Where a robot's cable loom leaves a moving joint, a nylon tie 4.8 mm wide binds it to a laser-cut steel tongue, and something has to lie between the two. The tongue is 28 mm wide and 12 mm long in the direction of the cables, with a notch 2 mm deep in each side for the tie. The loom lies flat in two rows of 2.5 to 4.5 mm cables and air tubes, and tugs at the tie each time the joint swings. The place is enclosed, but oil mist is possible. Each arm has two such ties, which makes 800 pads a year.

Steel edges would chafe the cables as the loom tugs, and a bare tongue gives the tie nothing to squeeze against. A piece of 2 mm NBR sheet solves both: it yields under the tie, grips the cable jackets and stands oil. It is die cut and self-adhesive, so it stays in place while the fitter lays the loom.

It is 24 mm wide, exactly the width left between the tongue's notches, so the tie passes beside it and pulls straight down. Along the cables it is 14 mm long against the tongue's 12. That puts 1 mm of rubber beyond the cut edge that faces the joint, where the cables bend away. On the far side the arm that carries the tongue runs on from nearly half its width, so there the rubber ends over steel. The cables pass about 2 mm above that arm, behind the tie, which keeps the joint's tug off them. The corners have a 2 mm radius.

CAD program (OpenSCAD, mm):

```openscad
// Cable pad.

$fn = 96;

STRAP_PAD = [24, 14, 2];
CORNER_R = 2;

module rectangle(wide, high, r) {
    offset(r = r)
        square([wide - 2 * r, high - 2 * r], center = true);
}

module cable_pad() {
    linear_extrude(height = STRAP_PAD[2])
        rectangle(STRAP_PAD[0], STRAP_PAD[1], CORNER_R);
}

cable_pad();
```
